Design the hinge that carries a robot vacuum's lid. Two are used per robot, so 120,000 a year.

Datum is the hinge axis, x forward and y up. The lid's underside is at y +5 and ends at x −13.25; across it at x −28 runs a rib 21 long, 1.2 wide and 1 deep. A fixed panel covers the axis: its rear edge is at x −11.75, from y +5 to +7. The lid must swing up and forward over that edge by at least 100 degrees, then stop.

The body below offers a slot 22.4 wide, from x −35.5 to +6, with a half-round seat of 5.2 bore on each side, 30.8 long overall. The panel caps the seats. Below, the room is free to y −20. A careless owner pulls the open lid with 5 N, 226 mm from the axis, shared by both hinges.

The panel's edge lies between axis and lid, so a straight arm would hit it. The hinge is a gooseneck: from the axis a spoke drops, an arc leads back, and a leg rises to the foot under the lid. The panel's far corner is √(11.75² + 7²) = 13.7 mm from the axis. The neck's inner radius of 15 mm lets that corner pass inside with 1.3 mm to spare.

At about 103 degrees the spoke meets the panel's lower edge and stops the lid. The pull then bends each neck with up to 2.5 N × 226 mm = 565 N mm. A section 22 wide and 4.5 thick sees 8 MPa, easy for ABS.

Trunnions 4.85 mm across at their tips turn in the 5.2 mm seats. A slot in the foot takes the lid's rib and places it for welding. The profile is constant across the width, so a simple injection mould parts at the middle, with draft both ways.

The part in build123d (millimetres):

```python
"""Lid hinge. Gooseneck; x is forward, y up, and the trunnions lie along z"""

from build123d import *

WALL = 2.5  # large mouldings
THIN = 2  # small mouldings and covers
DRAFT = 0.7
TOP_Z = 82  # lid and front panel
PLATE_Z = TOP_Z - THIN
HINGE_Y = 70
HINGE_Z = 75
HINGE_W = 22
HINGE_PIN_D = 5
NECK_R = 15
NECK_T = 4.5
SPOKE_W = 4.5
TRUNNION_L = 4
FOOT_Y, KEY_Y = 36, 42


def oblong(x0, x1, y0, y1, r=0):
    with BuildSketch() as outline:
        with Locations(((x0 + x1) / 2, (y0 + y1) / 2)):
            RectangleRounded(abs(x1 - x0), abs(y1 - y0), r) if r else Rectangle(abs(x1 - x0), abs(y1 - y0))
    return outline.sketch


def around(at, length, width):
    return at[0] - length / 2, at[0] + length / 2, at[1] - width / 2, at[1] + width / 2


def circles(points, d):
    with BuildSketch() as outline:
        with Locations(*points):
            Circle(d / 2)
    return outline.sketch


def drawn(outline, z0, z1, taper=DRAFT, rounds=(0, 0)):
    """An outline extruded from level z0 to level z1, up or down; its sides lean in by taper on the way, and rounds are the radii of its edges at the two levels."""
    solids = [Solid.extrude(face.moved(Pos(0, 0, z0)), (0, 0, z1 - z0)) for face in outline.faces()]
    if taper:
        neutral = Plane((0, 0, z0), z_dir=(0, 0, z1 - z0))
        solids = [s.draft([f for f in s.faces() if abs(f.normal_at().Z) < 0.5], neutral, taper) for s in solids]
    for level, r in zip((z0, z1), rounds):
        if r:
            solids = [s.fillet(r, s.edges().filter_by(at_level(level))) for s in solids]
    return solids


def pad(outline, z0, z1, taper=DRAFT, rounds=(0, 0)):
    add(drawn(outline, z0, z1, taper, rounds))


def at_level(z):
    return lambda edge: all(abs((edge @ t).Z - z) < 0.001 for t in (0, 0.5, 1))


def bosses(points, d, root, tip, taper=DRAFT):
    """Round bosses that are d across at their tips."""
    pad(circles(points, d), tip, root, -taper)


under = PLATE_Z - HINGE_Z
with BuildPart() as hinge:
    with BuildSketch(mode=Mode.PRIVATE) as outline:
        Circle(NECK_R + NECK_T)
        Circle(NECK_R, mode=Mode.SUBTRACT)
        add(oblong(-30, SPOKE_W / 2, -30, 0), mode=Mode.INTERSECT)
        add(oblong(-NECK_R - NECK_T, -NECK_R, 0, under))
        add(oblong(FOOT_Y - HINGE_Y, -NECK_R, under - WALL, under))
        Polygon((FOOT_Y - HINGE_Y, under - WALL), (-NECK_R - NECK_T, 0), (-NECK_R - NECK_T, under - WALL), align=None)
        add(oblong(-SPOKE_W / 2, SPOKE_W / 2, -NECK_R - 1, 0))
        Circle(HINGE_PIN_D / 2 + 0.5)
        add(oblong(*around((KEY_Y - HINGE_Y, under), 1.4, 2.2)), mode=Mode.SUBTRACT)
    for s in (1, -1):
        pad(outline.sketch, 0, s * HINGE_W / 2)
        bosses([(0, 0)], HINGE_PIN_D - 0.15, 0, s * (HINGE_W / 2 + TRUNNION_L))

result = hinge.part
```
